- Housing of a 1,200 W brushless motor. It holds the stator, joins the two end shields and sheds about 240 W to air blown along its outside.
- Datum: the front shield's joint face. Distances run rearward; the rear shield's joint is at 116 mm.
- Stator: steel, 106 mm across, from 22 to 77 mm. Its back has a 3.6 mm groove that must be clocked to the housing. Windings reach 12 mm past each end.
- Shields: 105.85 mm spigots, 4 mm long. Four M5 screws run from shield to shield on a 118 mm circle.
- Leads leave at 102 mm through a rubber boot: 16 mm hole, flat seat 21 mm across, in line with the stator's groove.
- Torque 7.2 N m peak. The housing may run 80 K above assembly temperature.
- A track passes 69 mm from the axis.
- Outdoors. 1,000 a year.

The section is the same from end to end, so I extrude it in 6063-T6, a good heat conductor, and saw it to 116 mm. Forty-one fins, 7 mm high, give roughly two and a half times the surface of a plain tube. They end at 65 mm radius, 4 mm from the track.

The bore is extruded at 103 mm. From the front it is opened to 106 mm, less 0.09 mm of grip, as far as 77 mm, where the step stops the stator. A short seat at the rear takes the other shield.

At 80 K aluminium outgrows steel by about 11 × 10⁻⁶ × 80 × 106 = 0.09 mm, so the grip is lost. An M5 dog-point screw through the wall therefore enters the stator's groove, which also clocks it.

Four thick ribs hold the tie screws' holes. These are extruded at 5.8 mm, to absorb the offset between the profile and the bored seats. A flat pad carries the boot and the dog screw.

The model, in CadQuery:

```python
"""Motor body. z runs rearward; the front shield's joint face is at z = 112."""

import math
import cadquery as cq

STATOR_GRIP = 0.09
LEAD_IN = 0.5
BODY_FROM = 112
BODY_TO = 228
BODY_R, FIN_R, FINS, BODY_BORE, TIE_R = 58, 65, 48, 103, 59
TIE_HOLE = 5.8  # ISO 273 coarse for M5, since these holes are extruded and the seats are bored afterwards
PAD_X, LEAD_Y, LEAD_HOLE = 61, 214, 16
STATOR_D = 106
STATOR_FROM = 134
STATOR_TO = 189
STATOR_Y = (STATOR_FROM + STATOR_TO) / 2
STATOR_SCREW = 5
SHIELD_SPIGOT = 4


def section(points):
    """Half the section of a round piece, as (radius, z)."""
    return cq.Workplane("XZ").polyline(points).close()


def mouth(r, z, way):
    """The lead-in of a bore that runs this way from z."""
    return [(r + LEAD_IN, z), (r, z + way * LEAD_IN)]


def around(radius, count, start=0):
    return [(radius * math.cos(math.radians(start + 360 * k / count)), radius * math.sin(math.radians(start + 360 * k / count))) for k in range(count)]


TIES = around(TIE_R, 4, 45)
STATOR_SEAT_R = (STATOR_D - STATOR_GRIP) / 2


def body_outline():
    """Corners of the extrusion: fins, a rib round each tie screw, and a flat pad on +x for the leads."""
    points = []
    for k in range(FINS):
        if k in (FINS - 1, 0, 1):
            shape = [(BODY_R - 1.1, -11), (PAD_X, -11), (PAD_X, 11), (BODY_R - 1.1, 11)] if k == 0 else []
        elif k % (FINS // 4) == FINS // 8:
            shape = [(BODY_R - 0.2, -4.4), (FIN_R - 1, -4.6), (FIN_R, -3.2), (FIN_R, 3.2), (FIN_R - 1, 4.6), (BODY_R - 0.2, 4.4)]
        elif k % (FINS // 4) in (FINS // 8 - 1, FINS // 8 + 1):
            away = 1 if k % (FINS // 4) > FINS // 8 else -1
            shape = [(x, y + away * 1.2) for x, y in [(BODY_R, -1.6), (FIN_R, -1.2), (FIN_R, 1.2), (BODY_R, 1.6)]]
        else:
            shape = [(BODY_R, -2), (FIN_R, -1.5), (FIN_R, 1.5), (BODY_R, 2)]
        c, s = math.cos(k * math.tau / FINS), math.sin(k * math.tau / FINS)
        points += [(x * c - y * s, x * s + y * c) for x, y in shape]
    return points


BODY_SEATS = [*mouth(STATOR_SEAT_R, BODY_FROM, 1), (STATOR_SEAT_R, STATOR_TO), (BODY_BORE / 2, STATOR_TO),
              (BODY_BORE / 2, BODY_TO - SHIELD_SPIGOT - 1), (STATOR_SEAT_R, BODY_TO - SHIELD_SPIGOT - 1), *mouth(STATOR_SEAT_R, BODY_TO, -1)[::-1]]

body = (
    cq.Workplane("XY", origin=(0, 0, BODY_FROM))
    .polyline(body_outline()).close()
    .pushPoints(TIES).circle(TIE_HOLE / 2)
    .extrude(BODY_TO - BODY_FROM)
)
seats = section([(0, BODY_FROM), *BODY_SEATS, (0, BODY_TO)]).revolve(360, (0, 0, 0), (0, 1, 0))
lead_hole = cq.Workplane("YZ").center(0, LEAD_Y).circle(LEAD_HOLE / 2).extrude(FIN_R)
stator_screw = cq.Workplane("YZ").center(0, STATOR_Y).circle(STATOR_SCREW / 2).extrude(FIN_R)  # M5: its dog clocks the stator, and holds it when the body is hot

result = body.cut(seats).cut(lead_hole).cut(stator_screw)
```
